- Back of a robot's upper right door leaf: it stiffens the outer skin, faces the food and takes the hinge hardware.
- Datum: floor midway between the drive wheels; x right, y forward, z up.
- Outer skin: 3 mm thick, curved both ways. On the centre plane its outside lies at y 248 at z 600 and y 207 at z 900. It spans z 596 to 945.
- Skin's bosses: at x 30 and 140, z 634 and 868, ending 12 mm under its outside, for 2.9 mm screws driven from the bay.
- Steel hanger: one flat plate at y 194, on 3.5 mm tapping screws at x 24 and 92, z 705.5 and 821.5. It carries the whole leaf, 11 N.
- Meeting edge: a foam strip 12 wide and 6 thick sticks there and presses on the left leaf's strip at x = 0.
- A fixed insert fills the top middle above z 919. The skin is notched round it: under the insert the notch's wall runs back into the leaf, its underside rising from z 905 at the skin to z 915 at y 179.
- 3,000 a year; wiped often.

A flat hanger has to sit on a curved leaf. I mould an ABS tray, 2.5 mm thick, that follows the skin 18 mm under its outside. Four bosses on its bay side end in one plane at y 194, so the hanger lies flat without packing.

The tray's rim runs forward to 3.5 mm under the outside, just clear of the skin's inner face. Skin and tray, screwed together at four points, stiffen each other. Where the skin's bosses arrive, the tray rises to meet them, and the screw heads sink into 7 mm wells away from the goods.

The rim on the meeting edge gives the foam strip a face about 14 mm wide. It leans 6 mm in 240, which is its draft along y. The panel stops at z 898, below the wall of the skin's notch, and is gated on its bottom rim.

The model, in FreeCAD:

```python
"""Upper right inner panel."""

import math
import FreeCAD as App
import Part
from FreeCAD import Vector

X, Y, Z = Vector(1, 0, 0), Vector(0, 1, 0), Vector(0, 0, 1)
HANDS = (1, -1)  # right, left
WALL = 3  # outer shells
THIN = 2.5  # inner panels and trim
BOSS_DRAFT = 0.5
UPPER_ROWS = [(252, 560, -256.7, 560, 229.4, 3.1, 3.7, 20), (244, 640, -253.5, 650, 229.3, 3.1, 3.7, 20), (236.5, 715, -248.5, 750, 229, 3.1, 3.7, 20),
              (229.5, 780, -240, 845, 228, 3.2, 3.7, 22), (223.5, 828, -221, 927, 223, 3.3, 3.8, 30), (217.5, 862, -188, 990, 215, 3.4, 3.9, 40),
              (212, 884, -157, 1033, 208.5, 3.4, 4, 48), (206.5, 900, -136, 1057, 204, 3.5, 4, 53), (199, 918, -124, 1069, 200, 3.6, 4, 55),
              (190, 937, -109, 1077, 196, 3.7, 4, 55), (178.5, 959, -83, 1081, 190.5, 3.8, 3.9, 55), (167.5, 977, -56, 1081, 185, 3.8, 3.8, 55),
              (162.5, 984, -41, 1079, 181.5, 3.8, 3.8, 55)]
DOOR_ROWS = 9  # the upper rows that the doors' inner panels reach
FRONT_ZONE = [(121.5, 235), (82, 845, 120), (152, 956.5, 40), (-150, 1097.5), (-150, 1150), (350, 1150), (350, 235)]  # doors and head frame
UPPER_TIER = Vector(0, -25, 343)
ARM_Z = 420.5
HANGER_Y = 219
HANGER_SCREWS = [(x, ARM_Z + dz) for x in (24, 92) for dz in (-58, 58)]
LEAF_T, LEAF_RIM, LEAF_SEAT = 18, 3.5, 12
PANEL_EDGE = [(3, 300), (9, 60)]  # the inner panel's rim on the meeting edge, seen from above
PANEL_Z = (599.5, 898)
LEAF_SCREWS = [(x, z) for x in (30, 140) for z in (634, 868)]
CLEAR = {2.9: 3.3}
PILOT = {3.5: 2.8}


def outline(points):
    """A face through corners (u, v) or (u, v, radius)."""
    corners = []
    for before, here, after in zip([points[-1], *points], points, [*points[1:], points[0]]):
        p = Vector(here[0], here[1], 0)
        if len(here) < 3 or not here[2]:
            corners.append([p])
            continue
        a = (Vector(before[0], before[1], 0) - p).normalize()
        b = (Vector(after[0], after[1], 0) - p).normalize()
        half = a.getAngle(b) / 2
        run = here[2] / math.tan(half)
        corners.append([p + a * run, p + (a + b).normalize() * (here[2] * (1 / math.sin(half) - 1)), p + b * run])
    edges = []
    for corner, following in zip(corners, [*corners[1:], corners[0]]):
        if len(corner) == 3:
            edges.append(Part.Arc(*corner).toShape())
        if (following[0] - corner[-1]).Length > 1e-6:
            edges.append(Part.makeLine(corner[-1], following[0]))
    return Part.Face(Part.Wire(edges))


def grown(points, by):
    """The corners of a clockwise outline, moved outward by so much."""
    moved = []
    for before, here, after in zip([points[-1], *points], points, [*points[1:], points[0]]):
        p = Vector(here[0], here[1], 0)
        a = (p - Vector(before[0], before[1], 0)).normalize()
        b = (Vector(after[0], after[1], 0) - p).normalize()
        m, n = Vector(-a.y, a.x, 0), Vector(-b.y, b.x, 0)
        p = p + (m + n) * (by / (1 + m.dot(n)))
        convex = a.cross(b).z < 0
        moved.append((p.x, p.y, *(r + by if convex else r - by for r in here[2:])))
    return moved


def along_x(face, x0, x1):
    """A (y, z) outline drawn out from x0 to x1."""
    place = App.Placement(X * x0, App.Rotation(Vector(1, 1, 1), 120))
    return face.transformed(place.toMatrix()).extrude(X * (x1 - x0))


def along_z(face, z0, z1):
    return face.translated(Z * z0).extrude(Z * (z1 - z0))


def rod(start, way, d, length, draft=0):
    """A cylinder, or a cone that widens by its draft."""
    if draft:
        return Part.makeCone(d / 2, d / 2 + length * math.tan(math.radians(draft)), length, start, way)
    return Part.makeCylinder(d / 2, length, start, way)


def reach(body, start, way):
    """How far it is from a point inside a body to its surface."""
    return Part.makeLine(start, start + way * 500).common(body).Length


def bosses(seats, way, screw):
    """Screw bosses that run from their seats to the wall."""
    return [rod(p, way, 2.15 * screw, 70, BOSS_DRAFT) for p in seats]


def bores(seats, way, screw):
    return [rod(p - way, way, CLEAR[screw], WALL + 2) for p in seats]


def between(rows, v):
    """The row at v, on a smooth curve through all rows."""
    k = min(max(int(v), 0), len(rows) - 2)
    t, b, c = v - k, rows[k], rows[k + 1]
    a = rows[k - 1] if k else [2 * p - q for p, q in zip(b, c)]
    d = rows[k + 2] if k + 2 < len(rows) else [2 * q - p for p, q in zip(b, c)]
    return [q + t / 2 * (r - p + t * (2 * p - 5 * q + 4 * r - s + t * (3 * (q - r) + s - p))) for p, q, r, s in zip(a, b, c, d)]


def oval(row, angle):
    """A point of a section's right half, at an angle from straight ahead."""
    front, front_z, rear, rear_z, half, full_front, full_rear, widest = row
    s, c = math.sin(angle), math.cos(angle)
    n, length = (full_front, front - widest) if c > 0 else (full_rear, widest - rear)
    r = (abs(s) ** n + abs(c) ** n) ** (-1 / n)
    y = widest + length * r * c
    return Vector(half * r * s, y, rear_z + (front_z - rear_z) * (y - rear) / (front - rear))


def spline(points, first, last):
    """A cubic spline through points one parameter step apart, with its end tangents at full length."""
    n = len(points) - 1
    slopes = [first] + [(points[k + 1] - points[k - 1]) * 0.5 for k in range(1, n)] + [last]
    for _ in range(40):
        for k in range(1, n):
            slopes[k] = ((points[k + 1] - points[k - 1]) * 3 - slopes[k - 1] - slopes[k + 1]) * 0.25
    poles = [points[0], points[0] + first * (1 / 3)]
    poles += [points[k] * 2 - points[k + 1] + (slopes[k] * 2 + slopes[k + 1]) * (1 / 3) for k in range(1, n)]
    poles += [points[-1] - last * (1 / 3), points[-1]]
    curve = Part.BSplineCurve()
    curve.buildFromPolesMultsKnots(poles, [4] + [1] * (n - 1) + [4], [float(k) for k in range(n + 1)], False, 3)
    return curve.toShape()


def lofted(rows, inset, steps=1, count=16):
    """The solid through the rows, its surface moved in by inset."""
    sections = []
    for v in (k / steps for k in range((len(rows) - 1) * steps + 1)):
        at = lambda angle, dv=0.0: oval(between(rows, v + dv), angle)
        angles = [math.pi * k / count for k in range(count + 1)]
        points = [at(a) + (at(a + 0.01) - at(a - 0.01)).cross(at(a, 0.05) - at(a, -0.05)).normalize() * inset for a in angles]
        if v in (0, len(rows) - 1):
            up = X.cross(points[0] - points[-1]).normalize()
            points = [p - up * (p - points[0]).dot(up) for p in points]
        ways = [X * (points[1] - points[0]).Length, X * -(points[-1] - points[-2]).Length]
        flip = lambda vectors, hand: [Vector(hand * p.x, p.y, p.z) for p in vectors]
        sections.append(Part.Wire([spline(flip(points, s), *flip(ways, s)) for s in HANDS]))
    return Part.makeLoft(sections, True, False, False, 8)


def upper_body(inset):
    return lofted(UPPER_ROWS if inset < LEAF_SEAT else UPPER_ROWS[:DOOR_ROWS], inset, 2)


def leaf_seats():
    """Where the right door's inner panel meets the bosses of its skin."""
    body = upper_body(LEAF_SEAT)
    return [Vector(x, reach(body, Vector(x, 0, z), Y), z) for x, z in LEAF_SCREWS]


def hanger_seats():
    return [UPPER_TIER + Vector(x, HANGER_Y, z) for x, z in HANGER_SCREWS]


def panel_zone(by):
    """The inner panel's edge, with draft on its rim."""
    low, high = PANEL_Z
    front = outline(grown(FRONT_ZONE, -7 - by))
    side = outline([(60, low + by + 2.6), (300, low + by - 0.4), (300, high - by + 0.4), (60, high - by - 2.6)])
    plan = outline([*((x + by, y) for x, y in PANEL_EDGE), (260, 60), (260, 300)])
    return along_x(front, 0, 250).common(along_x(side, 0, 250)).common(along_z(plan, low - 5, high + 5))


def panel_outside(seats):
    """The inner panel's side toward the skin: a tray with a raised seat for each screw."""
    tray = panel_zone(THIN).cut(upper_body(LEAF_T - THIN)).cut([rod(p, -Y, 11, 20, 1) for p in seats])
    return upper_body(LEAF_RIM).cut(tray)


def door_panel():
    room, seats, hangers = upper_body(LEAF_T), leaf_seats(), hanger_seats()
    part = panel_zone(0).common(panel_outside(seats))
    part = part.cut(room.cut(bosses(hangers, Y, 3.5)))
    part = part.cut([rod(p - Y * THIN, -Y, 7, 20, 1) for p in seats])
    part = part.cut(bores(seats, -Y, 2.9))
    part = part.cut([rod(p, Y, PILOT[3.5] + 0.1, reach(room, p, Y) + 0.5, -BOSS_DRAFT) for p in hangers])
    return part.removeSplitter()


result = door_panel()
Part.show(result)
```
